A glass laser tube, 80 across, rests in open saddles. This part closes a saddle from above and holds the tube down without cracking it. Datum: the tube's axis.

- The saddle is 15 thick along the tube and ends level with the axis. It has M5 threads pointing up, 47 to each side.
- Round the glass lies a silicone band, 15 wide and 2.4 thick.
- On one side a wall of the bay is at least 53 from the axis once the tube has been aligned. On the other lies a second tube, also 80 across: its glass is 62 from the axis as drawn, and 52 if both tubes are moved their full 5 toward each other.
- A tube is changed from above with a hex key.
- Holding force only; nothing moves in use.
- 1200 pieces a year.

Glass sets the rule: the clamp must squeeze rubber and nothing hard. The bore has a radius of 42, which leaves 2.0 for the 2.4 band, so the band is pressed by 0.4 all round. The cap's feet end level with the axis, where the saddle stops them. If they ended 1 higher, nothing would stop the screws at the right gap: drawn down until the feet touch, they would press the band by 0.9 above and below, and could crack the glass. The screws are tightened in turn until both feet meet the saddle, which leaves the band pressed by 0.4 and takes only the hex key.

It is laser-cut from 15 mm 6061 plate, as wide as the band, and the two long 5.5 screw holes are drilled. The ears are flat at 30 above the axis, low enough for M5 x 40 screws to reach 10 into the saddle. Their outer edges are at 51, which leaves 2 to the wall and 1.25 of metal outside the screw holes. The screws' heads, 8.5 across, stand 0.25 over these edges, 1.75 from the wall. To the second tube's glass the edges leave 11 with the tubes unmoved, and 1 with both moved fully inward; at 52 they would touch it there. The saddle's top lies level with the axis, where that glass is widest, so the saddle's designer is asked to bring its sides in from 52 to 51 too, which leaves 1.5 outside its threads. Until its sides are at 51, the tubes must be aligned with their axes at least 94 apart, which keeps 2 between saddle and glass. Over the tube the cap is 10 thick, and its shoulders slope to save weight. It is tumbled to take off sharp edges, then anodised.

CAD program (CadQuery, mm):

```python
"""Tube cap. The tube's axis runs along z through the origin, and y points up."""

import cadquery as cq

SIDES = (-1, 1)
CLEAR = {3: 3.4, 4: 4.5, 5: 5.5, 6: 6.6, 8: 9, 16: 17.5}  # ISO 273 clearance holes
LASER_D = 80
CRADLE_W = 102  # at 104 it would touch the second tube's glass with both tubes moved fully inward
CRADLE_T = 15
CRADLE_SCREW = 47
CRADLE_EAR = 30
LINER = 2


def both_sides(half):
    """An outline from its right half."""
    return half + [(-u, v) for u, v in reversed(half)]


# The feet meet the saddle level with the axis, which stops the screws before they crack the glass.
cap = (
    cq.Workplane("XY")
    .polyline(both_sides([(CRADLE_W / 2, 0), (CRADLE_W / 2, CRADLE_EAR), (CRADLE_SCREW - 6, CRADLE_EAR), (21, 52)]))
    .close()
    .extrude(CRADLE_T / 2, both=True)
)
saddle = cq.Workplane("XY").circle(LASER_D / 2 + LINER).extrude(CRADLE_T / 2, both=True)
holes = (
    cq.Workplane("XZ")
    .pushPoints([(s * CRADLE_SCREW, 0) for s in SIDES])
    .circle(CLEAR[5] / 2)
    .extrude(-CRADLE_EAR)
)

result = cap.cut(saddle).cut(holes)
```
